At the tip of a palletizer's fixed arm a round housing joins the arm to the elbow's floor ring and surrounds the elbow motor. Heights are from the ring's rim.

The ring is 230 outside, with a centring step 199.4 across and 4 high. Inside, a motor adapter of 190 diameter rises to 30, and above it stands the motor, 173 across its corners. The motor's plugs stick out sideways from height 215 upward. The arm is a box 180 wide whose plates are hollowed to a 230 round; its upper face arrives as high as 148.

The forearm below loads the joint with up to 1.8 kN m of tilting. Stay under 200 so that the plugs can be reached. Dusty air, 120 a year.

The shape is a plain ring, but 230 by 200 is no stock size, and a rolled bore strays by more than the 0.6 that the floor's step leaves it. So it is sawn from S235 seamless tube, 244.5 outside with a 28 wall, and turned to 230 outside, 200 inside and 150 long before it is welded in place. The 199.4 step on the floor centres it, and the adapter has 5 mm free all round.

The height is 150. That backs the arm's plates right up to their top at 148, and ends 65 below the motor's plugs.

With a 15 mm wall the section modulus is about 511,000 mm³, so 1.8 kN m gives 3.5 MPa. The thickness serves stiffness: the arm's side plates pull on the ring at two narrow lines, and a thin shell would go oval there. No bearing or motor seats in this piece, so its bore needs no finishing after the weld has pulled it.

CAD program (CadQuery, mm):

```python
"""Elbow housing."""

import cadquery as cq

BARREL_D = 230
BARREL_BORE = 200
BARREL_H = 150

result = (
    cq.Workplane("XY")
    .circle(BARREL_D / 2)
    .circle(BARREL_BORE / 2)
    .extrude(BARREL_H)
)
```
